A link keeps a robot's wrist level by joining two bought rod ends whose eyes are 1,250 mm apart. Each has a male M24 shank, right-handed, with a pitch of 2 or 1.5 mm as ordered, threaded from 36 to 94 mm from the eye's centre, and a 12 mm lock nut. The link must carry 10 kN in tension and compression, allow its length to be trimmed in place more finely than 1 mm a turn, and hold clips for two hoses; it works indoors, and 150 are needed a year.

Buckling and fine adjustment decide this link. A tube of 32 mm with a 5 mm wall buckles at π² × 210,000 × 39,970 / 1,250² = 53 kN, five times the load. It also gives the hose clips a round to grip.

Its 22 mm bore is already the tapping size for M24 × 2. So S355 tube is sawn to length and tapped directly, without welded ends.

With both shanks right-handed, turning the tube screws one in and the other out. I tap one end with a pitch of 2 mm and the other, drilled out to 22.5 mm, with 1.5, so a turn changes the length by only 0.5 mm.

The tube is 1,126 mm long and ends 62 mm from each eye. That leaves room for the lock nut, and 32 mm of thread engaged in a 45 mm deep tapping. At the threads the wall is 4 mm, and sees 10,000 / 352 = 28 MPa.

The model, in FreeCAD:

```python
"""Upper rod."""

import FreeCAD as App
import Part
from FreeCAD import Vector

FOREARM = 1250
ROD_D, ROD_WALL, ROD_BACK, ROD_THREAD = 32, 5, 62, 45
ROD_PITCHES = (2, 1.5)  # M24 at both ends: a turn of the tube sets its length by 0.5


def rounds(points, d, z0, z1):
    """A cylinder at each point, from z0 to z1."""
    return [Part.makeCylinder(d / 2, abs(z1 - z0), Vector(x, y, min(z0, z1))) for x, y in points]


def blind(points, d, pitch, thread, z):
    """Tapped holes down from a plane: the thread, then three pitches of the tap drill."""
    return (rounds(points, d, z - thread, z)
            + rounds(points, round(d - pitch + 0.001, 1), z - thread - 3 * pitch, z))


O = [(0, 0)]


def rod(span):
    length = span - 2 * ROD_BACK
    part = rounds(O, ROD_D, 0, length)[0]
    holes = rounds(O, ROD_D - 2 * ROD_WALL, 0, length)
    holes += rounds(O, 24, 0, ROD_THREAD)
    holes += blind(O, 24, ROD_PITCHES[1], ROD_THREAD, length)
    for hole in holes:
        part = part.cut(hole)
    return part.removeSplitter()


def make_upper_rod():
    return rod(FOREARM)


result = make_upper_rod()
Part.show(result)
```
